- Job: carry 15 A through the wall of a vacuum chamber in one unbroken piece, with under 0.65 W of heat.
- Datum: the flange's sealing face, z = 0, with positive z into the chamber.
- Ends: push-on contacts for 0.094 inch pins, pressed on with up to 40 N. The vacuum end lies between z = 35 and 50. In air, at least 10 mm must be bare beyond the seal's filler, which ends at z = -33.3; nothing may pass z = -52.7.
- Seal: brazed into a 2.5 mm Kovar eyelet between z = -31 and -33.
- Passes freely through a 2.8 mm ceramic bore from z = -30.3 to -8.9.
- Environment: air at one end, 1e-10 mbar at the other, bakes at 450 °C.
- Quantity: 1,800 a year.

The contacts set the diameter at 2.4 mm, so heat is settled by the metal. Kovar would suit the eyelet but makes about 2.1 W. Copper runs cooler but oxidises in air during a bake. Nickel 200 gives 0.096 µΩ·m x 87.5 mm / 4.52 mm² = 1.9 mΩ and 0.42 W, rising to about 0.57 W near 100 °C.

The rod runs from z = -45 to 42.5. That leaves 11.7 mm bare beyond the filler in air, and a vacuum end in the middle of its range. It is drawn wire of stock size, straightened and cut to length, and it must have no lengthwise seams, which would leak past the braze. A 0.2 mm chamfer at each end leads the contacts on.

From eyelet to vacuum tip is 73.5 mm. As a free column that buckles near 150 N, but brazing anneals it, and about 2 N sideways at the tip brings it near yield. The 40 N push does that if it tilts by 3°. So the rod isn't left to take the push unaided. The fitting instruction is: grip the rod in smooth-jawed pliers within 15 mm of the tip, just behind the contact, and hold the push there. With that lever the same stress takes about 10 N sideways, a tilt of 14°.

The part in OpenSCAD (millimetres):

```openscad
// Rod. Here z = 0 is the vacuum tip, 42.5 mm beyond the flange's sealing face, and z runs toward the air side.
// Fitting: while a contact is pushed onto the vacuum tip, hold the rod in smooth-jawed pliers at z = 15 or less.

$fn = 96;

ROD_D = 2.4;
ROD_L = 87.5;
ROD_CHAMFER = 0.2;

module rod() {
    rotate_extrude()
        polygon([
            [0, 0],
            [ROD_D / 2 - ROD_CHAMFER, 0],
            [ROD_D / 2, ROD_CHAMFER],
            [ROD_D / 2, ROD_L - ROD_CHAMFER],
            [ROD_D / 2 - ROD_CHAMFER, ROD_L],
            [0, ROD_L]
        ]);
}

rod();
```
